- Joins a gantry's base carriage to the upright and gusset that carry its bridge. 400 a year.
- Datum: carriage middle and top face; + is rearward.
- Carriage: face 102 x 90, M4 threads at ±42.5 and ±11.5 along, ±35.5 across. Two centring rings with 8.03 mm spigots, 3 long, at ±27.45 along, -29.5 across.
- Upright: foot from -3 to 9 along, 45 wide. M5 threads at 3 along, ±15 across; sockets for 4 mm dowels at 3 along, ±6 across.
- Gusset: 10 thick, from 9 to 91 along the centreline, M5 threads at 39 and 71.
- Below: the rail's end housing passes 1.5 mm under the carriage's top face.
- Load: 0.8 kN fore and aft in a run-in, 160 N m at the upright's foot.
- Indoors; low mass matters, as the plate moves.

The plate must reach from the carriage's front edge to the gusset's rear end, so it runs from -51 to 92 mm and keeps the carriage's 90 mm width. I mill it from 6061 plate to 10 mm thick.

With 1.5 mm below it, no screw head may show underneath. The M5 screws for upright and gusset therefore sink 5.5 mm into the underside. The M4 screws to the carriage go in from above, at -42.5 and 11.5 mm.

In a forward run-in the plate tips about its front edge. The 160 N m then puts about 1.3 kN on each rear M4 screw, which stainless screws hold.

Reamed 3.98 mm holes grip the upright's dowels, and two 8 mm seats take the ring spigots, so the plate goes back square to the carriage. Pockets 7 mm deep in the hidden face leave a 3 mm skin and take about 0.1 kg off the moving mass.

The model, in FreeCAD:

```python
"""Riser plate. Lies on a base carriage, whose middle is its origin; +x is the rear."""

import FreeCAD as App
import Part
from FreeCAD import Vector

EDGE, LEAD = 0.5, 0.3  # edge breaks and lead-ins, large and small
CLEAR = {2: 2.2, 2.5: 2.9, 3: 3.4, 4: 4.5, 5: 5.5}  # ISO 273 medium, M2 fine
COUNTERBORE = {2.5: 5, 4: 8, 5: 9.5}
SEAT = 4.3
RELIEF_R, RELIEF_FLOOR = 5.5, 3  # lightening pockets in hidden faces
CAR_L = 102
CAR_W = 90
CAR_R = 5
TOOL_Y = 35.5
TOOL_END_X = 42.5
TOOL_MID_X = 11.5
ROLLER_X, ROLLER_Y = 27, 29.5
THROW = 0.45
ECCENTRIC_STUDS = [(a * (ROLLER_X + THROW), -ROLLER_Y) for a in (-1, 1)]
PLATE_T, PLATE_REAR, PLATE_SHIFT = 10, 92, 74
PLATE_SCREWS = [(x, b * TOOL_Y) for x in (-TOOL_END_X, TOOL_MID_X) for b in (-1, 1)]
PLATE_SPARES = [(x + PLATE_SHIFT, y) for x, y in PLATE_SCREWS]
PLATE_RELIEFS = [(-26, 5, 42, 46), (62.5, -18, 49, 20), (49, 18, 76, 20), (-15.5, 35, 38, 12), (-7, -35, 22, 12), (58.5, -35, 38, 12), (58.5, 35, 38, 12)]
RING_L = 6
RING_SEAT = 8
RING_DEEP = RING_L / 2
UPRIGHT_X = -3
UPRIGHT_T = 12
UPRIGHT_MID = UPRIGHT_X + UPRIGHT_T / 2
GUSSET_X = UPRIGHT_X + UPRIGHT_T
GUSSET_FOOT_X = (30, 62)
UPRIGHT_SCREW_Y = 15
DOWEL_Y = 6
DOWEL_D = 4
DOWEL_FIT = 0.02
RISER_SCREWS = [(UPRIGHT_MID, side * UPRIGHT_SCREW_Y) for side in (-1, 1)] + [(GUSSET_X + x, 0) for x in GUSSET_FOOT_X]
RISER_SEAT = 5.5
DOWELS = [(UPRIGHT_MID, side * DOWEL_Y) for side in (-1, 1)]
UP, DOWN = Vector(0, 0, 1), Vector(0, 0, -1)  # directions into the metal


def bored(point, into, d, depth):
    return Part.makeCylinder(d / 2, depth, point, into)


def counterbored(point, into, d, seat, through):
    return [bored(point, into, CLEAR[d], through), bored(point, into, COUNTERBORE[d], seat)]


def sunk(point, into, d, small):
    """A 90 degree cone from d at the face down to small."""
    return Part.makeCone(d / 2, small / 2, (d - small) / 2, point, into)


def rounded_block(x, y, length, width, height, radius):
    """Centred on x, y and standing on z = 0, with its upright edges rounded."""
    block = Part.makeBox(length, width, height, Vector(x - length / 2, y - width / 2, 0))
    return block.makeFillet(radius, [e for e in block.Edges if e.BoundBox.ZLength > height / 2])


def reliefs(pockets, depth):
    return [rounded_block(x, y, length, width, depth, RELIEF_R) for x, y, length, width in pockets]


def ring_seats():
    """In the underside of a plate that lies on a carriage."""
    tools = []
    for x, y in ECCENTRIC_STUDS:
        point = Vector(x, y, 0)
        tools.append(bored(point, UP, RING_SEAT, RING_DEEP + EDGE))
        tools.append(sunk(point, UP, RING_SEAT + 2 * LEAD, RING_SEAT))
    return tools


part = rounded_block((PLATE_REAR - CAR_L / 2) / 2, 0, CAR_L / 2 + PLATE_REAR, CAR_W, PLATE_T, CAR_R)
part = part.makeChamfer(EDGE, [e for e in part.Edges if e.BoundBox.ZLength < PLATE_T / 2])

cuts = reliefs(PLATE_RELIEFS, PLATE_T - RELIEF_FLOOR)
for x, y in PLATE_SCREWS + PLATE_SPARES:
    cuts += counterbored(Vector(x, y, PLATE_T), DOWN, 4, SEAT, PLATE_T)
for x, y in RISER_SCREWS:
    cuts += counterbored(Vector(x, y, 0), UP, 5, RISER_SEAT, PLATE_T)
for x, y in DOWELS:
    point = Vector(x, y, PLATE_T)
    cuts.append(bored(point, DOWN, DOWEL_D - DOWEL_FIT, PLATE_T))
    cuts.append(sunk(point, DOWN, DOWEL_D + 2 * LEAD, DOWEL_D - DOWEL_FIT))
cuts += ring_seats()

for tool in cuts:
    part = part.cut(tool)

result = part
Part.show(result)
```
